Each corner of a heavy wheeled bench needs a mounting for its castor, 3200 a year.

Use the leg's axis as origin. The leg is 45 mm square, with an M12 thread 18 mm deep in its lower end. Two 45 mm wide rails run from it along x and y. Their undersides are flush with the leg's end, with slots for M8 nuts on their centrelines.

The castor's M12 stem, with 10 mm of thread, stands at x = 35, y = 35, in the open corner between the rails. Its turntable is 68 mm across and 13 mm high, and the castor's body sweeps round just beneath it. The wheel meets the floor 38 mm from the stem's axis, on whichever side it has swung to.

On an uneven floor one castor may carry 1.8 kN. Nothing should stick out past the leg's outer faces. Floors are mopped.

The stem stands 12.5 mm inside both rails, so the mounting has to bridge the corner. A flat steel plate does this: it bears on the leg's end and on both rails. The stem lies within the area that this L-shaped seat spans, so a load under the stem presses the plate on. With the wheel swung inward, the load stands 13 mm outside that area. The leg's M12 screw, 75 mm behind the tipping edge, then holds the plate with 1.8 kN x 13 / 75 = 0.31 kN, which is little for it.

A square of 96 mm reaches the three fixing points: an M12 screw into the leg at the origin, and M8 screws into the rails at 70 mm along x and y. The heads clear the turntable by more than 6 mm, and the 12 mm high M12 head stays 1 mm above the sweeping body. The outer edges lie 9.5 mm inside the leg's faces.

The thickness is 10 mm to use the whole stem thread. Bending is worst with the wheel swung inward: the rails then press on the plate with 2.1 kN in all, at two points 86 mm apart across the diagonal. That makes 45 N m and about 120 MPa, half the yield of mild steel, even if only a strip 35 mm wide, less the stem's hole, works. The outline and plain holes are laser-cut, the centre is tapped M12, and zinc plating stands up to the mopping.

The part in CadQuery (millimetres):

```python
"""Castor plate. The origin is on the floor under the castor's stem, z up: the leg's axis is at x = -35, y = -35, and the leg's end at z = 105."""

import cadquery as cq

CLEAR = {2: 2.4, 3: 3.4, 4: 4.5, 5: 5.5, 6: 6.6, 8: 9, 10: 11, 12: 13}
CASTOR_H = 105
CORE_THREAD = 12
CASTOR_PLATE = 96
CASTOR_HOLES = 70
CASTOR_PLATE_T = 10


def castor_hole_places():
    """The corner under the leg, then the two under the rails."""
    half = CASTOR_HOLES / 2
    return [(-half, -half), (half, -half), (-half, half)]


corner, *sides = castor_hole_places()

plate = (
    cq.Workplane("XY", origin=(0, 0, CASTOR_H))
    .rect(CASTOR_PLATE, CASTOR_PLATE)
    .extrude(-CASTOR_PLATE_T)
    .edges("|Z")
    .fillet(8)
    .pushPoints([corner])
    .hole(CLEAR[CORE_THREAD])
    .pushPoints(sides)
    .hole(CLEAR[8])
    .pushPoints([(0, 0)])
    .hole(CORE_THREAD)
)

result = plate
```
